Three motor leads, each 1.5 mm across, enter the watertight arm of a small aircraft through a slot in its 1.5 mm plastic deck. The slot is 12.2 x 6 mm with 2 mm corners, large because the leads' plug goes through first; this part then closes it, pushed in from above by hand and pulled out again when a motor is changed. It must keep out rain and spray, and stand sun and 0 to 40 °C. Yearly need: 8,000.

The part has to be soft enough to push in by thumb and still press on the slot and on three round leads. Silicone does both and stands sun and cold. It is pressed in a shut mould that parts under the flange, and its bead stretches out of the core.

The neck is 0.6 mm fuller than the slot in each direction, so it is squeezed all round. A flange of 14.5 x 9.5 mm covers the slot from above. Below, a bead laps the deck by 1 mm on every side and keeps the seal in. Its lower edge is chamfered down to 12.0 x 5.8 mm, just under the slot's size, so that it finds its own way in.

Three 1.3 mm holes grip the 1.5 mm leads. At 2.4 mm pitch, 1.1 mm of rubber stays between them.

The model, in CadQuery:

```python
"""Wire seal."""

import cadquery as cq

WALL = 1.5
ENTRY_FLANGE, ENTRY_FLANGE_T = (14.5, 9.5), 1.2
ENTRY_SLOT, ENTRY_CORNER = (12.2, 6), 2  # passes the motor's plug
ENTRY_GRIP = 0.6  # the seal's neck is this much fuller than the slot
ENTRY_BEAD, ENTRY_BEAD_T = 1, 1.5
PHASE_PITCH = 2.4
PHASE_HOLE = 1.3  # the seal grips each lead

flange = (
    cq.Workplane("XY")
    .slot2D(*ENTRY_FLANGE)
    .extrude(ENTRY_FLANGE_T)
    .faces(">Z")
    .edges()
    .fillet(0.8)
)
neck = (
    cq.Workplane("XY")
    .rect(*(size + ENTRY_GRIP for size in ENTRY_SLOT))
    .extrude(-WALL)
    .edges("|Z")
    .fillet(ENTRY_CORNER + ENTRY_GRIP / 2)
)
bead = (
    cq.Workplane("XY")
    .workplane(offset=-WALL)
    .rect(*(size + 2 * ENTRY_BEAD for size in ENTRY_SLOT))
    .extrude(-ENTRY_BEAD_T)
    .edges("|Z")
    .fillet(ENTRY_CORNER + ENTRY_BEAD)
    .faces("<Z")
    .edges()
    .chamfer(ENTRY_BEAD + 0.1)
)

result = (
    flange.union(neck)
    .union(bead)
    .faces(">Z")
    .workplane(origin=(0, 0, 0))
    .rarray(PHASE_PITCH, 1, 3, 1)
    .hole(PHASE_HOLE)
)
```
